A guard ring surrounds each rotor station of a two-seat electric aircraft. This part is the inner wall of the half ring that carries the load to the airframe. Datum: the ring's axis and middle plane, with azimuth 0° toward the cabin.

- Covers azimuth −90° to +90°. The ring's inner face is at radius 855 mm.
- The rims above and below start at ±125.5 mm and offer bonding legs 10 mm high behind the wall. A foam core and metal blocks behind it are made to suit its thickness.
- Spoke feet sit against it at 0° and ±90°. M8 screws pass at 24 mm to each side of each foot's middle, at heights 42, −46 and −100 mm.
- Two 13 mm power cables pass at 0°, height 0, through a 42 mm opening in the foot.
- A hard landing puts 2.5 kN upward at each end. The welded spokes share it.
- Outdoors. 100 a year.

The wall has to close the ring's box section, so that twist becomes shear in sheet, and it must stay light. I use 0.61 mm 6061-T6, 251 mm high, which fills the space between the rims and laps both bonding legs. The foam behind supports it against wrinkling.

Vertical shear shared with the outer wall is small: 2,500 / (2 × 251 × 0.61) = 8 MPa. Twist is far greater. The box encloses about 12,100 mm², and the load at an end stands 877.5 mm off the section at 0°, so a ring without spokes would see 2,500 × 877.5 / (2 × 12,100 × 0.61) = 149 MPa there. 6061-T6 yields in shear at about 140 MPa, so the wall relies on the spokes to take part of the twist. Their share isn't worked out here, and since the spokes share it, the whole ring has to be tested.

The sheet is laser-cut flat with all its holes and rolled to 855 mm radius, so that it lies on the glue without force. There are twelve 9 mm screw holes: six at the middle foot and three near each end, because the end feet straddle the seams. The cable opening is 48 mm, wider than the foot's 42 mm, so the thin edge stands back from the cables.

The model, in build123d:

```python
"""Inner root skin."""

from build123d import *

CLEAR = {3: 3.4, 4: 4.5, 5: 5.5, 6: 6.6, 8: 9.0, 10: 11.0, 12: 13.5}  # ISO 273 medium
RING_R, RING_WALL, RING_H = 900, 45, 275
RING_IN = RING_R - RING_WALL
RING_BOTTOM = -RING_H / 2
SKIN, TIP_SKIN = 0.61, 0.46  # the half toward the cabin carries the ring, the other half only guards it
LIP_H = 12
SKIN_LOW, SKIN_H = RING_BOTTOM + LIP_H, RING_H - 2 * LIP_H
SPOKE_ANGLES = (0, 90, -90)
FOOT_HOLES = [(y, z) for z in (42, -46, -100) for y in (-24, 24)]
WAY_D, LIGHT_WAY_D, LIGHT_WAY_Y, LIGHT_WAY_Z = 38, 10, 7, (10, 54)  # cable ways
LUG_Y = 46
LUG_Z = 48
LUG_D = 25
DOWN = (Align.CENTER, Align.CENTER, Align.MAX)
ACROSS = Plane.YZ.location


def drill(d, depth):
    """A hole down from each of the current places."""
    Cylinder(d / 2, depth, align=DOWN, mode=Mode.SUBTRACT)


def band(inner, thickness, low, high, start, arc):
    with BuildPart() as part:
        with BuildSketch(Plane.XZ.rotated((0, 0, start))):
            with Locations((inner, low)):
                Rectangle(thickness, high, align=Align.MIN)
        revolve(axis=Axis.Z, revolution_arc=arc)
    return part.part


LUG_HOLES = [(y, z) for y in (-LUG_Y, LUG_Y) for z in (-LUG_Z, LUG_Z)]


def skin_holes(outer):
    """Azimuth of the spoke, then sideways, height and diameter of each hole in a skin; its edge stands back from the feeders."""
    ways = [(90, LIGHT_WAY_Y, LIGHT_WAY_Z[outer], LIGHT_WAY_D), (0, 0, 0, WAY_D + 10)]
    return ways + ([(0, y, z, LUG_D + 2) for y, z in LUG_HOLES] if outer else [(a, y, z, CLEAR[8]) for a in SPOKE_ANGLES for y, z in FOOT_HOLES])


def skin_sheet(outer, start):
    """Inner radius and thickness of the half skin that starts at that azimuth."""
    thickness = SKIN if start < 0 else TIP_SKIN
    return (RING_R - SKIN / 2 if outer else RING_IN + SKIN / 2) - thickness / 2, thickness


outer = False
start = -90

with BuildPart() as part:
    add(band(*skin_sheet(outer, start), SKIN_LOW, SKIN_H, start, 180))
    for azimuth, y, z, d in skin_holes(outer):
        with Locations(Rot(0, 0, azimuth) * Pos(RING_R + 5, y, z) * ACROSS):
            drill(d, 2 * RING_WALL)

result = part.part
```
